- Connects one heater rod of an electric furnace to its supply wire.
- Yearly need: 6,000, four in each furnace.
- Datum: the rear face of a ceramic tube, 10 mm across, through which the rod comes out. The terminal rests on this face.
- Rod: 3 mm across, hard heating alloy, ending 10 mm behind the datum.
- Wire: 1 mm², with an M4 ring lug 0.8 mm thick.
- Current: 1,200 W / 230 V = 5.2 A, for hours on end.
- Room: an earthed panel stands 47 mm behind the datum; the terminal is live and must stay well clear of it.
- Surroundings: warm, dry air behind the hot casing.
- Service: when a heater burns out, the user frees the rod on site with a hand tool and uses the terminal again.

Rod and wire each get their own screw, so the rod can be freed without disturbing the lug. The body is a plain block, sawn from 12 x 8 mm bar of stainless 303. This grade drills and taps easily and does not rust in the warm air.

The block is 20 mm long, which leaves 27 mm to the earthed panel. A 4 mm bore runs right through it and slips over the 3 mm rod with 1 mm to spare.

Two M4 holes enter from the top, 5 and 15 mm from the tube. The first screw presses on the middle of the 10 mm of rod inside the block. The second lies 5 mm beyond the rod's end, so its tip cannot meet the rod before the lug is tight.

The bore sits low, with its axis 8 mm below the top. This leaves 6 mm of thread above it, over eight turns of M4. The walls beside and below the bore are 2 mm.

The model, in build123d:

```python
"""Terminal. It sits on the rod, against the tube. One screw clamps the rod, the other the ring lug of the supply wire."""

from build123d import *

TERMINAL, TERMINAL_BORE, TERMINAL_TOP = (12, 20, 8), 4, 8  # the top lies so far from the bore's axis
TERMINAL_SCREWS = (5, 15)
X = Vector(1, 0, 0)
Y = Vector(0, 1, 0)
CUT = Mode.SUBTRACT


def facing(way, *points):
    """Places whose z axis points along way."""
    return [Plane(p, z_dir=way).location for p in points]


def holes(places, d, depth=10):
    with Locations(*places):
        Cylinder(d / 2, depth, mode=CUT)


with BuildPart() as terminal:
    with Locations((TERMINAL_TOP, 0)):
        Box(*TERMINAL, align=(Align.MAX, Align.MIN, Align.CENTER))
    holes(facing(Y, (0, 0, 0)), TERMINAL_BORE, 2 * TERMINAL[1])
    with Locations(*facing(X, *[(TERMINAL_TOP, y, 0) for y in TERMINAL_SCREWS])):
        Hole(2, TERMINAL_TOP)

result = terminal.part
```
